Please design the pedal body for a children's unicycle. One body fits either side, 40,000 a year. The rider stands on either face, often in wet shoes, with up to 600 N.

Along the spindle, from the crank's seat face:
- Spindle collar ends at 8.5 mm. The spindle is 11.8 mm thick up to 27 mm, then tapers to 7.8 mm at 59 mm.
- Inner bush: 14 mm outside, 17 mm long, its 1 mm flange from 8.9 to 9.9 mm.
- Outer bush: 10 mm outside, 15 mm long, its 1 mm flange from 74.6 to 75.6 mm.
- Washer and M6 nut: from 76 to 84.6 mm, tightened with a socket.
- End cap: seats at 89 mm on a 22 mm flange and enters a 19 mm bore. Two hooks, 5.4 mm wide, catch 8.2 mm inside.
- Reflectors, front and rear: 42 x 14 x 3 mm, each with two 3 mm pegs, 36 mm apart, for 3.5 mm of wall.

Two treads, a bearing barrel and the reflector seats come out of one mould, so this is an injection moulding in PP, which is tough and does not rust.

The platform is 70 mm long, 79 mm wide and 24 mm thick, alike on both faces. A 10 mm frame surrounds an open window crossed by the barrel and four slanting ribs. Solid, that frame would cool slowly and sink, so five grooves, 6.5 mm deep, core it from outside and leave a 3.5 mm wall. Small studs, 1.2 mm high, grip the shoe.

The bore is stepped, so each bush is pressed in from its own end. The seats are 13.9 and 9.9 mm, 0.1 mm under the bushes. A 19 mm recess at the outer end gives a socket room round the nut. Two notches through its wall catch the cap's hooks, and the hooks can be pressed free through them.

Each reflector lies in a pocket with 0.2 mm of play a side; its pegs pass through 3.2 mm holes.

The model, in FreeCAD:

```python
"""Pedal."""

import math

import FreeCAD as App
import Part
from FreeCAD import Vector

COLLAR_HIGH = 8.5
SPINDLE_SHOULDER = 76
PEDAL_W, PEDAL_T, PEDAL_END, PEDAL_FRAME = 70, 24, 89, 10
INNER_BUSH, OUTER_BUSH, BUSH_WALL = (12, 20, 17), (8, 15, 15), 1  # bore, flange and length of ISO 3547 flanged bushes
PEDAL_PLAY, END_PLAY, BUSH_TIGHT = 0.2, 0.4, 0.1  # on the journals, at each end, and in the bushes' seats
JOURNALS = [(INNER_BUSH[0] - PEDAL_PLAY, 27), (OUTER_BUSH[0] - PEDAL_PLAY, 59)]  # (diameter, where the cone meets it)
PEDAL_START, PEDAL_FLOOR = COLLAR_HIGH + END_PLAY + BUSH_WALL, SPINDLE_SHOULDER - END_PLAY - BUSH_WALL
PEDAL_MID = (PEDAL_START + PEDAL_END) / 2
GROOVES, GROOVE_PITCH, GROOVE_W, GROOVE_DEEP = 5, 3.9, 2.6, 6.5
BARREL_R, RECESS_D, PEDAL_CAP_D = 8.2, 19, 22
CATCH_W = 6
CATCH_DEEP = 8
REFLECTOR_L = 42
REFLECTOR_H = 14
REFLECTOR_X = 28.5
PEG_HOLE = 3.2
PEG_SPAN = 36

ORIGIN = Vector(0, 0, 0)
X, Y, Z = Vector(1, 0, 0), Vector(0, 1, 0), Vector(0, 0, 1)


def turned(outline):
    """A body of revolution about z from (radius, z) corners."""
    wire = Part.makePolygon([Vector(r, 0, z) for r, z in outline + outline[:1]])
    return Part.Face(wire).revolve(ORIGIN, Z, 360)


def both_sides(shape):
    """The shape joined to its mirror image across the XZ plane."""
    return shape.fuse(shape.mirror(ORIGIN, Y)).removeSplitter()


def tapered(width, height, depth, taper):
    """A block centred on the XZ plane's origin that narrows by the taper towards +y."""
    x, z = width / 2, height / 2
    inset = depth * math.tan(math.radians(taper))
    return Part.makeWedge(-x, 0, -z, inset - z, inset - x, x, depth, z, z - inset, x - inset)


def tapered_round(width, height, radius, depth, taper):
    """A tapered block with conical corners; radius is that on the XZ plane."""
    x, z = width / 2 - radius, height / 2 - radius
    end = radius - depth * math.tan(math.radians(taper))
    wide = Part.makeWedge(-x - radius, 0, -z, -z, -x - end, x + radius, depth, z, z, x + end)
    tall = Part.makeWedge(-x, 0, -z - radius, -z - end, -x, x, depth, z + radius, z + end, x)
    quarter = Part.makeCone(radius, end, depth, ORIGIN, Z, 90).rotated(ORIGIN, X, -90)
    corners = []
    for i, (cx, cz) in enumerate([(x, -z), (-x, -z), (-x, z), (x, z)]):
        corners.append(quarter.rotated(ORIGIN, Y, 90 * i).translated(Vector(cx, 0, cz)))
    return wide.multiFuse([tall] + corners).removeSplitter()


def centred_box(width, thick, height):
    """A box about the middle of the pedal."""
    return Part.makeBox(width, thick, height, Vector(-width / 2, -thick / 2, PEDAL_MID - height / 2))


def pedal_bore():
    """The seats of the two bushes, and the recess for the nut."""
    inner, outer = ((bush[0] - BUSH_TIGHT) / 2 + BUSH_WALL for bush in (INNER_BUSH, OUTER_BUSH))
    (_, inner_z), (_, outer_z), recess = *JOURNALS, RECESS_D / 2
    return turned([(0, COLLAR_HIGH), (inner, COLLAR_HIGH), (inner, inner_z), (outer, outer_z), (outer, PEDAL_FLOOR),
                   (recess - 0.2, PEDAL_FLOOR), (recess, PEDAL_END - CATCH_DEEP - 1), (recess, PEDAL_END + 1), (0, PEDAL_END + 1)])


def catch_notches():
    notch = both_sides(tapered(CATCH_W, 4, PEDAL_T, -1))
    return notch.translated(Vector(0, 0, PEDAL_END - CATCH_DEEP - 2.2))


def make_pedal():
    """A platform round the barrel that holds the bushes; the foot stands on +y or -y."""
    length, half = PEDAL_END - PEDAL_START, PEDAL_T / 2
    middle = Vector(0, 0, PEDAL_MID)

    drafted = [(GROOVE_W, PEDAL_START - 2), (GROOVE_W - 1.2, PEDAL_MID), (GROOVE_W, PEDAL_END + 2)]
    outline = [Vector(-PEDAL_W / 2 - 1, side * w / 2, z) for side in (1, -1) for w, z in drafted[::side]]
    groove = Part.Face(Part.makePolygon(outline + outline[:1])).extrude(Vector(PEDAL_W + 2, 0, 0))
    core = centred_box(PEDAL_W - 2 * GROOVE_DEEP, 2 * GROOVE_W, length - 2 * GROOVE_DEEP)
    core = core.makeFillet(6, [e for e in core.Edges if abs(e.tangentAt(e.FirstParameter).y) > 0.9])
    groove = groove.cut(core)
    groove = groove.cut(centred_box(PEDAL_W + 4, 2 * GROOVE_W, REFLECTOR_L + 5))
    groove = groove.cut(
        Part.makeBox(PEDAL_CAP_D + 1, 2 * GROOVE_W, length, Vector(-(PEDAL_CAP_D + 1) / 2, -GROOVE_W, PEDAL_MID))
    )

    pedal = both_sides(tapered_round(PEDAL_W, length, 11, half, 1.5))
    rims = [e for e in pedal.Edges if abs(abs(e.CenterOfMass.y) - half) < 1e-4]
    pedal = pedal.makeChamfer(0.8, rims).translated(middle)
    window = both_sides(tapered_round(PEDAL_W - 2 * PEDAL_FRAME, length - 2 * PEDAL_FRAME, 3, half, -1))
    pedal = pedal.cut(window.translated(middle))
    for i in range(GROOVES):
        pedal = pedal.cut(groove.translated(Vector(0, (i - (GROOVES - 1) / 2) * GROOVE_PITCH, 0)))

    pedal = pedal.fuse(
        turned([(0, PEDAL_START), (BARREL_R + 2, PEDAL_START), (BARREL_R + 2.2, PEDAL_START + PEDAL_FRAME + 1),
                (BARREL_R + 1.2, JOURNALS[0][1]), (BARREL_R - 0.6, PEDAL_FLOOR - 7), (11.3, PEDAL_FLOOR - 1), (11.3, PEDAL_END - 7),
                (0, PEDAL_END - 7)])
    )
    rib = both_sides(tapered(21, 2, half - 3, 1))
    for side in (1, -1):
        for end in (1, -1):
            turned_rib = rib.rotated(ORIGIN, Vector(0, -1, 0), side * end * 22)
            pedal = pedal.fuse(turned_rib.translated(middle + Vector(side * 16.5, 0, end * 7)))

    reflector = tapered(REFLECTOR_H + 0.4, REFLECTOR_L + 0.4, 8, -1)
    for side in (1, -1):
        pocket = reflector.rotated(ORIGIN, Z, -90 * side)
        pedal = pedal.cut(pocket.translated(Vector(side * REFLECTOR_X, 0, PEDAL_MID)))
        for z in (-PEG_SPAN / 2, PEG_SPAN / 2):
            start = Vector(side * (REFLECTOR_X - 4.5), 0, PEDAL_MID + z)
            pedal = pedal.cut(Part.makeCylinder(PEG_HOLE / 2, 5, start, Vector(side, 0, 0)))

    grips = []
    for side in (1, -1):
        x = side * (PEDAL_W - PEDAL_FRAME) / 2
        for i in range(5):
            z = PEDAL_MID + (i - 2) * 14
            grips.append(Part.makeBox(5, 1.2, 2.5, Vector(x - 2.5, half, z - 1.25)))
        for end in (1, -1):
            z = PEDAL_MID + end * (length - PEDAL_FRAME) / 2
            grips.append(Part.makeCylinder(1.8, 1.2, Vector(side * 22, half, z), Y))
    pedal = pedal.multiFuse(grips + [grip.mirror(ORIGIN, Y) for grip in grips])

    return pedal.cut(pedal_bore()).cut(catch_notches()).removeSplitter()


result = make_pedal()
Part.show(result)
```
